Design the wall that closes one end of a fruit crusher's hopper and carries the hopper on the frame. Heights are from the frame's seat.

- It fits between two side walls 124 mm apart. They are upright to 45 mm, then flare at 30° to a rim at 208 mm, and are welded to it along the corners.
- The seat is a flat steel bar under the wall, 31.75 mm wide, reaching outward.
- Two turning catches hold the hopper down. Their pivots stand 25 mm out from the wall's inner face, 22.5 mm to each side of its middle. Each presses down on whatever rests on the seat and may have to hold 105 N.
- A fruit guide is welded to the inner face between 30 and 43 mm height.
- Acid juice, hosing, bare hands at the rim.
- Needed: 8,000 a year.

The wall has to carry, seal and be held, and one bent blank does all three. It is 0.91 mm stainless 304, laser cut and folded.

At the bottom a foot flange turns outward, 92 mm long with an 8 mm flat. It is long enough for both catches, 45 mm apart, and its edge stops 15 mm short of their pivots, so they can swing clear. If both catches pull at its edge, the lever to the middle of the wall's sheet is 9.4 mm, the flat and the bend together. 210 N × 9.4 mm over the 92 mm length gives about 155 MPa, below the yield of 205.

The throat stays flat up to 45 mm, which leaves room to weld the fruit guide. Above it the wall flares at 30°, with straight edges that meet the side walls for a tight corner seam. The rim is folded back on itself in an open hem, 6 mm deep, to keep the cut edge from the hand.

The part in FreeCAD (millimetres):

```python
"""End wall."""

import FreeCAD as App
import Part
from FreeCAD import Vector
from math import cos, radians, sin

SHEET, BEND_R, HEM = 0.91, 0.91, 6
HEM_R = BEND_R  # an open hem, as the brake bends no tighter than one thickness
THROAT_Y = 124
THROAT_H = 45
FLARE = 30
SLOPE = 186
FLANGE_LEN = 92
FLANGE_W = 8
KNEE = BEND_R + SHEET
SPREAD = KNEE * (1 - cos(radians(FLARE))) + SLOPE * sin(radians(FLARE))
WALL_PLANE = App.Placement(
    Vector(0, 0, 0),
    App.Rotation(Vector(-1, 0, 0), Vector(0, 0, 1), Vector(0, 1, 0), "XYZ"),
)


def mirrored(half):
    """A symmetric outline from its right half."""
    return [*half, *((-x, y) for x, y in reversed(half))]


def flange(plane, half, t=SHEET):
    """A flat of sheet on the workplane, from the right half of its outline."""
    points = [Vector(x, y, 0) for x, y in mirrored(half)]
    flat = Part.Face(Part.makePolygon(points + points[:1])).extrude(Vector(0, 0, t))
    flat.Placement = plane
    return flat


def fold(plane, at, width, angle, r=BEND_R, t=SHEET):
    """A bend that starts at y = at on the workplane, and the workplane of the flat beyond it."""
    section = [
        Vector(-width / 2, at, 0),
        Vector(-width / 2, at, t),
        Vector(width / 2, at, t),
        Vector(width / 2, at, 0),
    ]
    bend = Part.Face(Part.makePolygon(section + section[:1])).revolve(
        Vector(0, at, r + t), Vector(1, 0, 0), angle
    )
    bend.Placement = plane
    a = radians(angle)
    beyond = plane.multiply(
        App.Placement(
            Vector(0, at + (r + t) * sin(a), (r + t) * (1 - cos(a))),
            App.Rotation(Vector(1, 0, 0), angle),
        )
    )
    return bend, beyond


# the throat, the flared wall and its hemmed rim
throat = flange(WALL_PLANE, [(THROAT_Y / 2, KNEE), (THROAT_Y / 2, THROAT_H)])

flare_bend, slope = fold(WALL_PLANE, THROAT_H, THROAT_Y, FLARE)
slope_flat = flange(slope, [(THROAT_Y / 2, 0), (THROAT_Y / 2 + SPREAD, SLOPE)])

rim = THROAT_Y + 2 * SPREAD
hem_bend, hem = fold(slope, SLOPE, rim, 180, HEM_R)
hem_flat = flange(hem, [(rim / 2, 0), (rim / 2 - HEM / 2, HEM)])

# the flange at the foot of the throat
downward = App.Placement(Vector(0, 0, 0), App.Rotation(Vector(1, 0, 0), -90))
foot_bend, foot = fold(downward, -KNEE, FLANGE_LEN, 90)
foot_flat = flange(foot, [(FLANGE_LEN / 2, 0), (FLANGE_LEN / 2, FLANGE_W)])

result = throat.multiFuse(
    [flare_bend, slope_flat, hem_bend, hem_flat, foot_bend, foot_flat]
).removeSplitter()
Part.show(result)
```
